- Common core of a small XYZ stage: it holds three motor brackets square to each other.
- Datum: the stage's centre, with x to the right, f forward and z up.
- The brackets seat on the planes x = 19, f = 19 and z = 19.
- Each is held by four M3 screws on an 18 mm square, whose centre lies at −3 on both other axes. The screws reach 6 mm in.
- Each also has two 2 mm dowels, 18 mm apart through the square's centre, 5 mm deep: along x on the front plane, along f on the top, along z on the right.
- Each bracket carries a 0.35 kg motor, centred about 35 mm beside the pattern.
- Motor sides stand at −16.85 on all three axes.
- Rod collars pass the corner where one axis is 19 and the others 10.5. Keep 3.6 mm free around these three points.
- Room temperature; 30 a year.

Three equal seats about one point suggest a cube with three short arms. The cube runs from −16 to 10.5 mm on every axis, which leaves 0.85 mm to the motors, and each arm rises from it to a 26.5 mm square pad at 19 mm.

A motor's overhang loads its pad with 0.35 × 9.81 × 35 = 120 N mm, or about 3 N a screw across the 18 mm pattern. Printed PETG carries that, with walls of at least 2 mm, save at the collar's bite, round brass inserts that stand repeated tightening. It prints on its flat underside, and no arm hangs free.

The screw holes are 7.5 mm deep and end 11.5 mm from the centre. The neighbouring pads reach only 10.5 mm sideways, so holes from different pads never meet. Printed holes would not place a bracket well enough, so the dowel holes are drilled to 2.1 mm and the dowels glued. A spherical bite in each pad's corner lets the collar pass. The nearest insert lies 6.36 mm from that corner, so its wall is only 6.36 − 3.6 − 2 = 0.76 mm at the pad's face, and reaches 2 mm some 2.7 mm down. This thin edge can bulge as the hot insert goes in: set that insert slowly, and pare off any bulge before the bracket goes on, so that the bracket seats flat and the collar passes.

The model, in build123d:

```python
"""Base. A core with three pads, one for each bracket. Here y points back, so the brief's f is -y."""

from build123d import *

UP = (Align.CENTER, Align.CENTER, Align.MIN)
DOWN = (Align.CENTER, Align.CENTER, Align.MAX)
CUT = Mode.SUBTRACT
GLUE_PLAY = 0.1
CLEAR = {2: 2.2, 2.2: 2.5, 2.5: 2.8, 3: 3.4, 4: 4.5, 5: 5.5, 6: 6.6}  # clearance holes
INSERT = {2: 4, 3: 5.7}  # lengths of the heat-set inserts, which take a hole of d + 1
MOTOR_FACE = 19
PIN_D = 2
PIN_L = 10
PAD_LOW = -16
PAD_HIGH = 10.5
COLLAR_ROOM = 3.6
BASE_SCREWS, BASE_MID = 18, -3


def square(a, b=None):
    """The corners of a pattern a by b."""
    return [(i * a / 2, j * (b or a) / 2) for i in (-1, 1) for j in (-1, 1)]


def both(a):
    return -a / 2, a / 2


def turned(*profile):
    """A solid of revolution about z from (radius, z) points."""
    with BuildPart(mode=Mode.PRIVATE) as p:
        with BuildSketch(Plane.XZ):
            Polygon(*profile, align=None)
        revolve(axis=Axis.Z)
    return p.part


def insert_hole(d, depth):
    """The seat of a heat-set insert, and room under it for the screw's tip."""
    return turned((0, 0), ((d + 1) / 2, 0), ((d + 1) / 2, -INSERT[d]), (CLEAR[d] / 2, -INSERT[d]), (CLEAR[d] / 2, -depth), (0, -depth))


TURNS = [Location(Plane((0, 0, 0), x_dir=x, z_dir=z)) for x, z in (((1, 0, 0), (0, -1, 0)), ((0, -1, 0), (0, 0, 1)), ((0, 0, 1), (1, 0, 0)))]

side, mid = PAD_HIGH - PAD_LOW, (PAD_HIGH + PAD_LOW) / 2
with BuildPart() as p:
    with Locations(*[t * Pos(mid, mid, PAD_LOW) for t in TURNS]):
        Box(side, side, MOTOR_FACE - PAD_LOW, align=UP)
    with Locations(*[t * Pos(BASE_MID, BASE_MID, MOTOR_FACE) for t in TURNS]):
        with Locations(*square(BASE_SCREWS)):
            add(insert_hole(3, 7.5), mode=CUT)
        with Locations(*[(x, 0) for x in both(BASE_SCREWS)]):
            Cylinder((PIN_D + GLUE_PLAY) / 2, PIN_L / 2, align=DOWN, mode=CUT)
    with Locations(*[t * Pos(PAD_HIGH, PAD_HIGH, MOTOR_FACE) for t in TURNS]):  # room for the rod collars
        Sphere(COLLAR_ROOM, mode=CUT)

result = p.part
```
